- Upright behind the thin outer sheet of a kiosk's cabinet. It backs the sheet and takes the loads of door hinges, door locks or a small cup lift into floor and counter.
- Below: a foot plate with its top 155 mm above the ground. Above: the counter plate, underside at 1,118 mm.
- The 1.5 mm outer sheet lies on its outer face.
- On two of the uprights, the lift's back plate lies 40 mm behind the sheet's inner face, on M6 weld studs at heights of 470 and 770 mm.
- Loads: a person leaning with 300 N at mid-height; an 8.5 kg door on two hinges.
- Indoors, in a closed cabinet.
- 800 a year.

Between foot plate and counter the upright has to be 1,118 − 155 = 963 mm long. It needs a flat face for the sheet and another, 40 mm behind, for the studs. A 40 × 40 square tube gives both without a bend, so the part is one saw cut from S235 stock, welded in and powder coated with the frame.

The wall is 1.5 mm. Leaned on with 300 N at the middle, and taken as simply supported, the tube sees 300 × 963 / 4 = 72 N m, which is about 26 MPa. The door adds little: 8.5 kg hung 400 mm from hinges 600 mm apart pulls with 56 N. No holes are needed, because sheet, studs and hinge panels are all welded to it. The ends are plain and square.

CAD program (FreeCAD, mm):

```python
"""Skin stiffener. It stands on z = 0, the foot plate's top, which is 155 above the ground."""

import FreeCAD as App
import Part
from FreeCAD import Vector

PLATE = 2  # floor and counter
SKIN_Z = 150
COUNTER_Z = 1120
SKIN_H = COUNTER_Z - SKIN_Z
TUBE = 40
TUBE_WALL = 2
TUBE_CORNER = 3
LIGHT_WALL = 1.5  # of the tubes that carry only canopy, partition, doors and lift
FOOT_T = 3
LEG_H = SKIN_H - PLATE - TUBE


def rounded_box(w, h, length, radius):
    box = Part.makeBox(w, h, length, Vector(-w / 2, -h / 2, 0))
    uprights = [e for e in box.Edges if e.BoundBox.ZLength > length / 2]
    return box.makeFillet(radius, uprights)


def box_tube(w, h, length, wall=TUBE_WALL):
    outer = rounded_box(w, h, length, TUBE_CORNER)
    inner = rounded_box(w - 2 * wall, h - 2 * wall, length, TUBE_CORNER - wall)
    return outer.cut(inner)


def make_skin_stiffener():
    return box_tube(TUBE, TUBE, LEG_H + TUBE - PLATE - FOOT_T, LIGHT_WALL)


result = make_skin_stiffener()
Part.show(result)
```
